A take-out robot's welded pedestal holds a long beam that overhangs to one side, and this part closes the underside of the pedestal's bracket and the front of its column. Measured from the foot's centre and sole, it joins the foot plate's top at height 19.5 mm, the column's front face at x = 168 mm, and the top plate's underside at height 301.5 mm, ending at x = 596 mm. It fits between two side plates 178 mm apart, which will be cut to follow its outer face. Bending is 1.3 kN m at the column's face and 0.7 kN m at the tip, with 0.62 kN m of twist about the beam's length. The machine hall is dry but oily; 300 are needed a year.

Twist calls for a closed box, so one strip runs unbroken from the foot plate to the top plate and is welded along both sides. I cut it from 6 mm S235 and bend it twice; a strip in three pieces would put two cross welds at the corners.

It rises upright to 135 mm, slopes up to 205 mm at the tip, then stands upright again to the top plate. The bracket is therefore about 166 mm deep at the column and 96 mm at the tip, following the bending as it falls.

At the column the web takes roughly 1.3 kN m / 0.17 m = 7.6 kN. Over 178 x 6 mm that is 7 MPa, so the sheet is there for stiffness and easy welding. Both bends have a 32 mm inside radius.

The part in build123d (millimetres):

```python
"""Gusset web."""

from build123d import *

X, Y, Z = Vector(1, 0, 0), Vector(0, 1, 0), Vector(0, 0, 1)


def pair(half, centre=0):
    return (centre - half, centre + half)


FOOT_T = 19.5
COLUMN = 168
SIDE_Y = 95
SIDE_T = 6
TOP_T = 14.5
GUSSET_X, GUSSET_ROOT, GUSSET_TIP, GUSSET_R = 596, 135, 205, 32
BEAM_Z = 316
TOP_Z = BEAM_Z - TOP_T


def plane(axis, at):
    """The sketch plane across an axis: (y, z) across X, (x, z) across Y, (x, y) across Z."""
    return Plane.YZ.offset(at) if axis == X else Plane.XZ.offset(-at) if axis == Y else Plane.XY.offset(at)


def outline(corners, on):
    """A sketch through corners (u, v), or (u, v, radius) where they are rounded."""
    with BuildSketch(on) as sketch:
        Polygon(*[c[:2] for c in corners], align=None)
        for u, v, *radius in corners:
            if radius and radius[0]:
                fillet(sketch.vertices().sort_by_distance((u, v, 0))[0], radius[0])
    return sketch.sketch


def prism(corners, axis, start, end, mode=Mode.ADD):
    extrude(outline(corners, plane(axis, start)), end - start, dir=axis, mode=mode)


def folded(line, t, radius=None):
    """The section of a bent sheet: line is one of its faces, and the metal lies to the left."""
    radius = radius or t
    ways = [(Vector(b) - Vector(a)).normalized() for a, b in zip(line, line[1:])]
    near, far = [], []
    for p, a, b in zip(line, [ways[0], *ways], [*ways, ways[-1]]):
        q, turn = Vector(p) + Z.cross(a + b) * (t / (1 + a.dot(b))), a.cross(b).Z
        bent = abs(turn) > 1e-6
        near.append((*p, bent * (radius + t * (turn > 0))))
        far.append((q.X, q.Y, bent * (radius + t * (turn < 0))))
    return near + far[::-1]


GUSSET = [(COLUMN, FOOT_T), (COLUMN, GUSSET_ROOT), (GUSSET_X, GUSSET_TIP), (GUSSET_X, TOP_Z)]

with BuildPart() as part:
    prism(folded(GUSSET, SIDE_T, GUSSET_R), Y, *pair(SIDE_Y - SIDE_T))

result = part.part
```
